- Seals the door of a wafer box all round against dust.
- Datum: the flat back of the door, whose outline is 365 x 307 mm with 20 mm corners.
- Door: an endless groove, 2.4 mm wide and 4.5 mm deep, its centre line 14 mm inside the outline.
- Box: a flat ledge faces the door's back, 4.0 mm away as drawn. Play and bowing can open this to 5.0 mm in places. The seal may touch it from the groove out to 3 mm inside the door's edge, where a skirt stands.
- Squeezing the whole loop may take 45 N at most.
- Pressed in and pulled out by hand, no glue; low outgassing; -20 to 60 °C, washed at 70 °C.
- 100,000 a year.

The gap varies by 1 mm and only 45 N is allowed round 1.3 m of loop. A solid cord would be too stiff for that, so the seal is a thin lip that bends. TPE, injection moulded as a closed loop, has no joint that could leak.

The lip thins from about 1.6 mm at its root to 1.1 mm at its tip and slants outward from the groove. Free, it reaches 5.7 mm from the door's back. The ledge bends it by 1.7 mm as drawn and still by 0.7 mm where the gap has opened to 5 mm.

The TPE must be soft, about 60 Shore A. Take the lip as a cantilever that reaches 6.8 mm sideways at a slope of 33° and is 1.45 mm thick on a weighted average, so I = 1.45³ / 12 = 0.25 mm³ per mm of loop. With E about 4.8 MPa for so long a strip, bending it by 1.7 mm takes 3 x 4.8 x 0.25 x cos 33° x 1.7 / 6.8³ = 0.017 N/mm, or about 21 N round the loop. Friction of 0.5 on the ledge raises this to about 31 N, still under 45 N. At 80 Shore A the lip would take about 55 N even without friction, which is too much. The force is still to be measured on the first mouldings.

An anchor rib, 2.2 mm wide and 3.5 mm deep, drops into the groove. Barbs of 0.35 mm a side make it 2.9 mm wide there, so it grips without glue and still pulls out. A 1.4 mm heel lies flat on the door beside it. The mould is fed on top of the rib and parted away from the lip's sealing face.

CAD program (OpenSCAD, mm):

```openscad
// Gasket. An endless lip seal on a barbed rib, drawn as moulded. The door's back is z = 0.

$fn = 96;

DOOR_W = 365;
DOOR_H = 307;
DOOR_R = 20;
SEAL_INSET = 14;
GROOVE_W = 2.4;
GASKET_RIB = 3.5;
GASKET_BARB = 0.35;
GASKET_T = 1.4;
GASKET_HEEL = 17;
LIP_T = 0.8;
// inset from the door's edge, depth behind its back; the ledge bends it by 0.7 to 1.7
LIP_ROOT = [12.6, 0.7];
LIP_TIP = [5.4, 5.3];

rib = GROOVE_W / 2 - 0.1;
half = LIP_T / 2;
root = LIP_ROOT[0];
tip = LIP_TIP[0];
reach = LIP_TIP[1];

flank = [
    [rib, 0],
    [rib, 2 - GASKET_RIB],
    [rib + GASKET_BARB, 1.5 - GASKET_RIB],
    [rib - 0.2, -GASKET_RIB]
];
anchor = concat(
    [for (p = flank) [SEAL_INSET - p[0], p[1]]],
    [for (i = [len(flank) - 1 : -1 : 0]) [SEAL_INSET + flank[i][0], flank[i][1]]]
);
heel = [[GASKET_HEEL, 0], [GASKET_HEEL, GASKET_T]];
lip = [
    [root + half, GASKET_T],
    [tip + half, reach + half],
    [tip - half, reach + half],
    [tip - half, reach - half],
    [root - half, 0]
];

// Carries a profile of [inset, depth] points around the door's outline.
module sweep_outline(profile) {
    steps = ceil($fn / 4);
    corners = [[1, 1], [-1, 1], [-1, -1], [1, -1]];
    m = len(profile);
    n = 4 * (steps + 1);

    points = [
        for (k = [0 : 3], s = [0 : steps], p = profile)
            let (a = 90 * k + 90 * s / steps, r = DOOR_R - p[0])
            [
                corners[k][0] * (DOOR_W / 2 - DOOR_R) + r * cos(a),
                corners[k][1] * (DOOR_H / 2 - DOOR_R) + r * sin(a),
                -p[1]
            ]
    ];
    faces = [
        for (i = [0 : n - 1], j = [0 : m - 1])
            let (i2 = (i + 1) % n, j2 = (j + 1) % m)
            [i * m + j, i * m + j2, i2 * m + j2, i2 * m + j]
    ];
    polyhedron(points = points, faces = faces, convexity = 10);
}

sweep_outline(concat(anchor, heel, lip));
```
